- Middle gear of a small reduction train in a solar toy. The same piece is used in two successive stages, on two parallel shafts 10.15 mm apart.
- Runs loose on a fixed or slower steel shaft, 2.0 mm across.
- Driven by a 9-tooth pinion: module 0.4, 20°, profile shift +0.5.
- Drives a 42-tooth wheel, 1.2 mm wide: module 0.4, 20°, profile shift -0.5. Each mesh reduces 42:9.
- Room: 3.5 mm along the shaft between its neighbours' faces, and 18 mm across. Along it, the driving pinion covers the first 1.6 mm, and the driven wheel lies between 1.8 and 3.05 mm.
- Worst load: 1.6 N at the teeth that drive the 42-tooth wheel. Speeds 122 and 571 rpm.
- Dry, no grease, up to 40 °C.
- 400,000 a year.

Two stages share this piece, so its wheel must match the one it drives and its pinion the one that drives it: 42 teeth and 9. I mould it in acetal, which runs dry on steel and, at these light loads, on itself.

Nine teeth are few. The +0.5 shift lifts the pinion's root to a radius of 1.5 mm, which leaves 0.45 mm over the 2.1 mm bore. Unshifted, only 0.25 mm would be left. The wheel takes the opposite shift, so the centres stay close to standard.

The wheel is 1.2 mm wide and the pinion 2.0 mm, 3.2 mm in all, so the gear floats 0.3 mm in its room and the pinion still covers its mate's full width. With 1.6 N on 1.2 mm of face and a form factor of 0.3, the tooth root sees 11 MPa. The wheel's tips are 17.2 mm across, inside the 18 mm. A pin gate feeds the flat of the wheel, away from the teeth.

CAD program (build123d, mm):

```python
"""Compound gear."""

import math
from build123d import *

MODULE, PRESSURE_ANGLE, BACKLASH, SHIFT = 0.4, 20, 0.05, 0.5
PINION_TEETH = 9
WHEEL_TEETH = 42
GEAR_PLAY = 0.1  # on the bore's diameter; with it taken up in both gears of a mesh, and as much in the bearings of the slower shaft, the contact ratio is still 1.07
SHAFT_D = 2.0
GEAR_FACE = 1.2
PINION_FACE = 2.0


def polar(radius, angle):
    return radius * math.cos(math.radians(angle)), radius * math.sin(math.radians(angle))


def slope(angle):
    return math.tan(math.radians(angle))


def across(axis, at):
    """The sketch plane square to an axis."""
    return {"X": Plane.YZ.offset(at), "Y": Plane.XZ.offset(-at), "Z": Plane.XY.offset(at)}[axis]


def contour(outline, inset=0):
    """The face inside an outline, with every side drawn in by inset."""
    spots = [Vector(p[0], p[1]) for p in outline]
    ways = [(b - a).normalized() for a, b in zip(spots, spots[1:] + spots[:1])]
    hand = math.copysign(1, sum(a.cross(b).Z for a, b in zip(spots, spots[1:] + spots[:1])))
    corners = []
    for k, (spot, given) in enumerate(zip(spots, outline)):
        before, after = ways[k - 1], ways[k]
        bend = math.atan2(before.cross(after).Z, before.dot(after))
        inward = Vector(0, 0, hand).cross(before + after) / (1 + before.dot(after))
        radius = max(given[2] - inset * math.copysign(1, bend * hand), 0.2) if given[2:] and given[2] else 0
        corners.append((spot + inward * inset, before, after, bend, radius))
    edges, ends = [], []
    for spot, before, after, bend, radius in corners:
        reach = radius * math.tan(abs(bend) / 2)
        middle = spot + (after - before).normalized() * radius * (1 / math.cos(bend / 2) - 1)
        ends.append((spot - before * reach, middle, spot + after * reach, radius))
    for (first, middle, last, radius), following in zip(ends, ends[1:] + ends[:1]):
        if radius:
            edges.append(Edge.make_three_point_arc(first, middle, last))
        if (following[0] - last).length > 1e-5:
            edges.append(Edge.make_line(last, following[0]))
    return Face(Wire(edges))


def spin(axis, at, profile, mode=Mode.ADD):
    """Revolves a profile of (radius, place on the axis) about the line through at."""
    plane, way = across(axis, 0), getattr(Axis, axis).direction
    origin = plane.from_local_coords(at)
    revolve(Plane(origin, x_dir=plane.x_dir, z_dir=plane.x_dir.cross(way)) * contour(profile), Axis(origin, way), mode=mode)


def bore(axis, at, d, start, end, draft=0, edge=0):
    """A cored hole, d across at its start, where edge chamfers its mouth."""
    way, tip = math.copysign(1, end - start), d / 2 - abs(end - start) * slope(draft)
    mouth = [(d / 2 + edge, start), (d / 2, start + way * edge)] if edge else [(d / 2, start)]
    spin(axis, at, [(0, start), *mouth, (tip, end), (0, end)], Mode.SUBTRACT)


def teeth(count, shift=0, addendum=1):
    """The face of an involute gear, its first tooth along u."""
    pitch = MODULE * count / 2
    base, root, tip = pitch * math.cos(math.radians(PRESSURE_ANGLE)), pitch + MODULE * (shift - 1.25), pitch + MODULE * (shift + addendum)
    thickness = MODULE * (math.pi / 2 + 2 * shift * slope(PRESSURE_ANGLE)) - BACKLASH

    def involute(radius):
        return math.sqrt(max(radius**2 / base**2 - 1, 0)) - math.acos(min(base / radius, 1))

    def flank(radius, tooth, side):
        half = math.degrees(thickness / (2 * pitch) + involute(pitch) - involute(radius))
        return polar(radius, tooth * 360 / count + side * half)

    foot, edges = max(base, root), []
    for k in range(count):
        for side in (-1, 1):
            if root < base:
                edges.append(Edge.make_line(flank(root, k, side), flank(base, k, side)))
            edges.append(Edge.make_three_point_arc(*(flank(r, k, side) for r in (foot, (foot + tip) / 2, tip))))
        edges.append(Edge.make_three_point_arc(flank(tip, k, -1), polar(tip, k * 360 / count), flank(tip, k, 1)))
        edges.append(Edge.make_three_point_arc(flank(root, k, 1), polar(root, (k + 0.5) * 360 / count), flank(root, k + 1, -1)))
    return Face(Wire(edges))


ORIGIN = (0, 0)


def pinion_face():
    return teeth(PINION_TEETH, SHIFT, addendum=0.85)


with BuildPart() as part:
    extrude(across("X", 0) * teeth(WHEEL_TEETH, -SHIFT), GEAR_FACE, (1, 0, 0))
    extrude(across("X", GEAR_FACE) * pinion_face(), PINION_FACE, (1, 0, 0))
    bore("X", ORIGIN, SHAFT_D + GEAR_PLAY, 0, GEAR_FACE + PINION_FACE, edge=0.2)

result = part.part
```
